- One sheet of a servo motor's stator stack, 50 mm long.
- Inside: an eight-pole magnet rotor, 34 mm across, that needs at least 0.45 mm of running gap. Flux about 0.41 mWb a pole, up to 267 Hz.
- Nine coils, one round each tooth, 55 turns of 0.56 mm wire, laid by a needle that needs a 1.6 mm lane between coils. Film insulation 0.25 mm thick lines each slot.
- Outside: an aluminium frame bored to 68 mm ± 0.01, heated for assembly. Friction alone holds the stack, up to 100 °C.
- The sheets must be joined into one pack before winding, with nothing standing proud of the rim.
- 1.2 million sheets a year.

At 1.2 million a year a progressive die is the clear choice, in 0.5 mm M400-50A; one hundred sheets make the 50 mm.

The rim is 68.09 mm, with limits of -0.01 and +0.08 mm that leave room for die wear. The least grip is 0.07 mm, and the hot frame takes back 68 × 11e-6 × 80 = 0.06 mm.

A 35 mm bore gives a 0.5 mm gap. Teeth 6.5 mm wide would see 0.41 mWb/(6.5 × 50 mm²) = 1.26 T even if one tooth took a whole pole's flux. The yoke is 3.7 mm behind the slots and carries half a pole: about 1.1 T.

Each slot has about 99 mm² for 27 mm² of copper, which leaves room for film and needle. Its mouth is 2.2 mm. Three 1 mm radius notches lie behind teeth, where the yoke is deepest, and keep the weld seams below the rim.

The part in CadQuery (millimetres):

```python
"""Stator lamination."""

import math
import cadquery as cq

SHRINK_FIT = 0.09  # still tight when the aluminium frame is hot
STATOR_D = 68
SHEET_T = 0.5
SLOTS = 9
SLOT_ANGLE = 360 / SLOTS
STATOR_BORE, TOOTH_W, SLOT_MOUTH, SLOT_SHOULDER, SLOT_CENTRE = 35, 6.5, 2.2, 18.9, 25  # the last is the centre of the round floor
NOTCH_R, NOTCHES = 1, 3  # the pack's three weld seams lie in these, below the shrink fit


def polar(radius, angle):
    return radius * math.cos(math.radians(angle)), radius * math.sin(math.radians(angle))


def turned(point, angle):
    x, y = point
    c, s = polar(1, angle)
    return x * c - y * s, x * s + y * c


def along_tooth(depth, across):
    """The place on a tooth's side, this far across from its middle, that lies at depth along the slot's middle line."""
    half = math.radians(SLOT_ANGLE / 2)
    return (depth - across * math.sin(half)) / math.cos(half)


SLOT_TANGENT, SLOT_R = polar(SLOT_CENTRE, SLOT_ANGLE / 2)[0], polar(SLOT_CENTRE, SLOT_ANGLE / 2)[1] - TOOTH_W / 2


def slot_side(along):
    """A point on the side of a slot that lies about +x. A tooth stands half a slot pitch to each side."""
    return turned((along, -TOOTH_W / 2), SLOT_ANGLE / 2)


def slot_corner():
    """Where a slot's side meets the back of the tooth's tip."""
    return slot_side(along_tooth(SLOT_SHOULDER, TOOTH_W / 2))


def pear(front):
    """A slot with straight sides and a round floor; front lists the corners of one half, from the mouth to the side."""
    half = [*front, slot_side(SLOT_TANGENT)]
    other = [(x, -y) for x, y in half]
    return (
        cq.Workplane("XY")
        .polyline([*half[::-1], *other])
        .threePointArc((SLOT_CENTRE + SLOT_R, 0), half[-1])
        .close()
        .extrude(SHEET_T)
    )


def shouldered_slot(mouth, corner_r):
    """A slot with its two shoulders, and the mouth between them."""
    corner = slot_corner()
    return (
        pear([(STATOR_BORE / 2 - 1, mouth / 2), (corner[0], mouth / 2), corner])
        .edges("|Z")
        .filter(lambda e: abs(abs(e.Center().y) - corner[1]) < 0.01)
        .fillet(corner_r)
    )


def all_slots(slot):
    return (
        cq.Workplane("XY")
        .polarArray(0, SLOT_ANGLE / 2, 360, SLOTS)
        .eachpoint(lambda loc: slot.val().moved(loc))
    )


def slots():
    return all_slots(shouldered_slot(SLOT_MOUTH, 0.3))


sheet = (
    cq.Workplane("XY")
    .circle((STATOR_D + SHRINK_FIT) / 2)
    .circle(STATOR_BORE / 2)
    .extrude(SHEET_T)
    .cut(slots())
    .polarArray(STATOR_D / 2, 2 * SLOT_ANGLE, 360, NOTCHES)
    .circle(NOTCH_R)
    .cutThruAll()
)

result = sheet
```
